The finger grips small parts between itself and an opposite one; each gripper has a right and a left. Datum: the inner pivot at mid-height. X runs outward and Y back, both turned 3.5 degrees so that the tip leans inward; sizes in mm.

- Pins: 4.95 in diameter, vertical, at (0, 0) and (17, 17). They turn in the finger.
- Links: one above and one below, filling the outer 5 of a 36 overall height. Their ends have a 5.3 radius about the pins, and their arms run back.
- Closed: the tips meet on the gripper's centre plane, 19.9 inward of the inner pivot.
- Tip: 80 to 110 ahead of the inner pivot.
- Loads at the tip: 17 N outward, 50 N forward, 20 N up or down.
- Hard, smooth parts of up to 60 g, indoors.
- 200 a year.

One shape can serve both sides if it is the same above and below its middle: the left finger is simply turned over. I print it in PETG on its side, so that the grip bends it along the layers.

The blade is 36 mm deep, 8.8 mm thick at most, and 92.5 mm long. It ends in an 8 mm thick hook. The hook's face is cut 3.5 degrees off the blade's line, which cancels the lean, so the two hooks meet flat. Two rows of six balls line the blade; the hooks reach at least 4 mm further in and take small parts alone.

Around the pivots the height drops to 25.2 mm, which leaves each link 0.4 mm. The step starts 6.3 mm ahead of the pivot, 1 mm clear of the link's end. A 4 mm rib runs from the outer pivot to the blade's back, 61 mm ahead of the inner pivot, and stiffens the blade against the 17 N. Both pivots are reamed to 5 mm.

The part in build123d (millimetres):

```python
"""Finger."""

from math import cos, hypot, radians, sin, tan
from build123d import *

LEAD_IN = 0.4
EDGE_BREAK = 0.5
LINK_T = 5.0
PIVOT_D = 5.0
PIVOT_SPAN, PIVOT_BEARING = 24.0, 45.0  # outer pivot from inner pivot, on the finger
TOE_IN = 3.5
SIDE_PLAY = 0.4
FINGER_DEPTH, FINGER_L = 36.0, 92.5
FACE_X, BACK_X, TIP_BACK_X = -5.0, 3.8, 1.2
RELIEF_DEPTH, RELIEF_FROM, RELIEF_TO = 1.2, 22.5, 72.5
BACK_STEP_FROM, BACK_STEP_TO, BACK_STEP_R = 68.0, 74.0, 8.0
HOOK_X, HOOK_T, HOOK_R, HEEL_R = -14.5, 8.0, 2.0, 6.0
KNUCKLE_W, KNUCKLE_BLEND_R = 10.0, 6.0
RAMP_FROM, RAMP_TO = 6.3, 13.7
RIB_T, RIB_ANGLE = 4.0, 13.0
BALL_D, BALL_COUNT, BALL_FIRST, BALL_PITCH, BALL_ROWS = 11.0, 6, 13.2, 12.8, 16.0
BALL_X, END_BALL_X, BALL_NECK_D = -5.9, -5.3, 10.5
EDGE_R = 0.8
ON_FLOOR = (Align.CENTER, Align.CENTER, Align.MIN)


def polar(radius, angle):
    return radius * cos(radians(angle)), radius * sin(radians(angle))


def corners(sketch, *points):
    return [min(sketch.vertices(), key=lambda v: hypot(v.X - x, v.Y - y)) for x, y in points]


def rims(part, diameter, *heights):
    """The circular edges of that diameter at those heights."""
    circles = part.edges().filter_by(GeomType.CIRCLE)
    return [e for e in circles if e.is_closed and abs(2 * e.radius - diameter) < 1e-4 and any(abs(e.arc_center.Z - z) < 1e-4 for z in heights)]


KNUCKLE = polar(PIVOT_SPAN, PIVOT_BEARING)
KNUCKLE_H = FINGER_DEPTH - 2 * (LINK_T + SIDE_PLAY)

lean = HOOK_T / 2 * tan(radians(TOE_IN))  # the hooks' faces meet flat
heel, step_in, step_out = (TIP_BACK_X, -FINGER_L), (TIP_BACK_X, -BACK_STEP_TO), (BACK_X, -BACK_STEP_FROM)
relief_x = FACE_X + RELIEF_DEPTH
crook = (BACK_X, BACK_X * tan(radians(PIVOT_BEARING)) - KNUCKLE_W / 2 / cos(radians(PIVOT_BEARING)))
with BuildPart() as finger:
    # Blade with its hook, and the knuckle that spans both pivots
    with BuildSketch() as plan:
        Polygon(
            (FACE_X, 0), (FACE_X, -RELIEF_FROM), (relief_x, -RELIEF_FROM - RELIEF_DEPTH), (relief_x, -RELIEF_TO), (FACE_X, -RELIEF_TO),
            (FACE_X, HOOK_T - FINGER_L), (HOOK_X - lean, HOOK_T - FINGER_L), (HOOK_X + lean, -FINGER_L), heel, step_in, step_out, (BACK_X, 0), align=None,
        )
        SlotCenterPoint((KNUCKLE[0] / 2, KNUCKLE[1] / 2), (0, 0), KNUCKLE_W)
        fillet(corners(plan, heel), HEEL_R)
        fillet(corners(plan, step_in, step_out), BACK_STEP_R)
        fillet(corners(plan, crook), KNUCKLE_BLEND_R)
    extrude(amount=FINGER_DEPTH / 2, both=True)
    tip = finger.faces().sort_by(Axis.X)[0]
    fillet(tip.edges().filter_by(Axis.Z), HOOK_R)
    fillet(finger.faces().filter_by(Axis.Z).edges(), EDGE_R)
    # Steps for the upper and lower links
    with BuildSketch(Plane.YZ):
        top, reach = FINGER_DEPTH / 2, PIVOT_SPAN + KNUCKLE_W
        Polygon((-RAMP_TO, top), (-RAMP_FROM, KNUCKLE_H / 2), (reach, KNUCKLE_H / 2), (reach, top), align=None)
        mirror(about=Plane.XZ)
    extrude(amount=reach, both=True, mode=Mode.SUBTRACT)
    # Rib from the outer pivot to the blade's back
    with BuildSketch():
        rib_foot = Vector(KNUCKLE) + Vector(polar(KNUCKLE_W / 2 - EDGE_BREAK / 2, -RIB_ANGLE))
        rib_end = rib_foot.Y - (rib_foot.X - BACK_X) / tan(radians(RIB_ANGLE))
        Polygon((0, 0), (0, rib_end), (BACK_X, rib_end), (rib_foot.X, rib_foot.Y), align=None)
    extrude(amount=RIB_T / 2, both=True)
    # Two rows of balls; those at the ends lie a little deeper
    for k in range(BALL_COUNT):
        x = END_BALL_X if k in (0, BALL_COUNT - 1) else BALL_X
        with Locations(*[(x, -BALL_FIRST - k * BALL_PITCH, row * BALL_ROWS / 2) for row in (1, -1)]):
            Sphere(BALL_D / 2)
            Cylinder(BALL_NECK_D / 2, BALL_D / 2, rotation=(0, 90, 0), align=ON_FLOOR)
    with Locations((0, 0), KNUCKLE):
        Hole(PIVOT_D / 2)
    chamfer(rims(finger, PIVOT_D, KNUCKLE_H / 2, -KNUCKLE_H / 2), LEAD_IN)

result = finger.part
```
